The last gear in each of a robot vacuum's two wheel drives turns the axle at 87 rpm with up to 0.6 N m. It fits a knurled 5.5 mm axle end that stands 7.4 mm beyond a ball bearing (inner ring 8.2 mm across), whose face is level with the gearbox floor. Counting from that face, a 13-tooth pinion of module 0.8, with 20 degree teeth and a profile shift of +0.3, lies 0.3 to 6.8 mm out at 19.6 mm centres; beyond 6.8 mm another wheel sweeps to within 6.4 mm of the axle's centre. Yearly need: 400,000.

The centre distance asks for 36 teeth: 0.8 × (13 + 36) / 2 = 19.6 mm. A shift of −0.3 balances the pinion's.

At 0.6 N m the tooth force is 600 / 14.4 = 42 N. Over a 6.1 mm face that bends a tooth, 1.32 mm thick at its root before the corners there are rounded, to about 34 MPa when its tip bears it all. Moulded acetal takes that, but not at sharp corners, where cracks would start: the roots have a radius of 0.25 mm, which still clears the pinion's tips. The face runs from 0.3 to 6.4 mm, so it clears the floor by 0.3 mm and the next wheel by 0.4 mm.

A short 8 mm hub reaches on toward the bearing and stops 0.05 mm from it. Being smaller than the inner ring, it can touch only the part that turns with it.

The bore is 5.35 mm, a 0.15 mm press over the knurl. A 0.04 mm press is too light: the knurl then bites only 0.02 mm a side, and a moulded bore can come out 0.05 mm wide, which leaves no grip for the 0.6 N m. At 5.35 mm the knurl bites 0.075 mm a side, and still 0.05 mm in a bore that is so wide. A ring-shaped recess leaves a 2.4 mm web between hub and rim, so that no thick section sinks and pulls the teeth out of round. The gate is on the hub's outer face, 4.3 mm from the centre, where the next wheel does not pass over it.

CAD program (FreeCAD, mm):

```python
"""Axle gear. The bearing's face lies at z = 1.8, and z points away from the bearing."""

from math import acos, cos, degrees, hypot, pi, radians, sin, tan

import FreeCAD as App
import Part
from FreeCAD import Vector

DRAFT = 0.6  # least draft of walls, ribs and bosses
CASE_WALL = 1.8
LEAD_IN = 0.3
KNURL_PRESS = 0.15  # a bore that is moulded 0.05 wide still leaves the knurl a bite of 0.05 a side
KNURL_STEP = 0.5
SHIFT, BACKLASH = 0.3, 0.07
TOOTH_ROOT = 0.25  # radius at the roots of the teeth, where sharp corners would start cracks
COARSE_36 = (0.8, 36)
AXLE_D = 6
GEAR_Z = 2.1
FINAL_FACE = 6.1


def step(start, length, angle):
    return start + Vector(length * cos(radians(angle)), length * sin(radians(angle)), 0)


def seat(d, mouth, end):
    """A bore with a lead-in at its mouth."""
    bore = Part.makeCylinder(d / 2, end - mouth, Vector(0, 0, mouth))
    entry = Part.makeCone(d / 2 + LEAD_IN, d / 2, LEAD_IN, Vector(0, 0, mouth))
    return bore.fuse(entry)


def ring(inner, outer, z0, z1, draft=DRAFT):
    """A round wall between two radii at z0."""
    lean = abs(z1 - z0) * tan(radians(draft))
    outside = Part.makeCone(outer, outer - lean, z1 - z0, Vector(0, 0, z0))
    inside = Part.makeCone(inner, inner + lean, z1 - z0, Vector(0, 0, z0))
    return outside.cut(inside)


def teeth(gear, z0, z1, backlash=BACKLASH):
    """Extrudes involute teeth of 20 degrees; the first stands on +x."""
    module, count = gear
    shift = SHIFT if count < 17 else -SHIFT
    pitch, pressure = module * count / 2, radians(20)
    base, root, tip = pitch * cos(pressure), pitch + module * (shift - 1.2), pitch + module * (shift + 0.85)
    half = (module * (pi / 2 + 2 * shift * tan(pressure)) - backlash) / (2 * pitch) + tan(pressure) - pressure
    start = max(base, root)
    flank = [(r, degrees(half - tan(acos(base / r)) + acos(base / r))) for r in (start, (start + tip) / 2, tip)]
    centre = Vector(0, 0, z0)
    edges = []
    for k in range(count):
        rise, fall, onward = [[step(centre, r, 360 * n / count + s * a) for r, a in flank]
                              for n, s in ((k, -1), (k, 1), (k + 1, -1))]
        gap = [step(centre, root, 360 * n / count + s * flank[0][1])
               for n, s in ((k, 1), (k + 1, -1))] if root < base - 0.02 else []
        floor = [fall[0], *gap, onward[0]]
        edges += [Part.Arc(*rise).toShape(),
                  Part.LineSegment(rise[2], fall[2]).toShape(),
                  Part.Arc(*fall[::-1]).toShape()]
        edges += [Part.LineSegment(p, q).toShape() for p, q in zip(floor, floor[1:])]
    return Part.Face(Part.Wire(edges)).extrude(Vector(0, 0, z1 - z0))


gear = teeth(COARSE_36, GEAR_Z, GEAR_Z + FINAL_FACE)
upright = [e for e in gear.Edges if abs(e.CenterOfMass.z - (GEAR_Z + FINAL_FACE / 2)) < 0.01]
upright.sort(key=lambda e: hypot(e.CenterOfMass.x, e.CenterOfMass.y))
# the innermost edges, two to a tooth, are the root corners
gear = gear.makeFillet(TOOTH_ROOT, upright[:2 * COARSE_36[1]])

gear = gear.cut(ring(5.5, 11, GEAR_Z, GEAR_Z + FINAL_FACE - 2.4))
post = Part.makeCylinder(8 / 2, GEAR_Z - (CASE_WALL + 0.05), Vector(0, 0, CASE_WALL + 0.05))
gear = gear.fuse(post).removeSplitter()
gear = gear.cut(seat(AXLE_D - KNURL_STEP - KNURL_PRESS, CASE_WALL + 0.05, GEAR_Z + FINAL_FACE))

result = gear
Part.show(result)
```
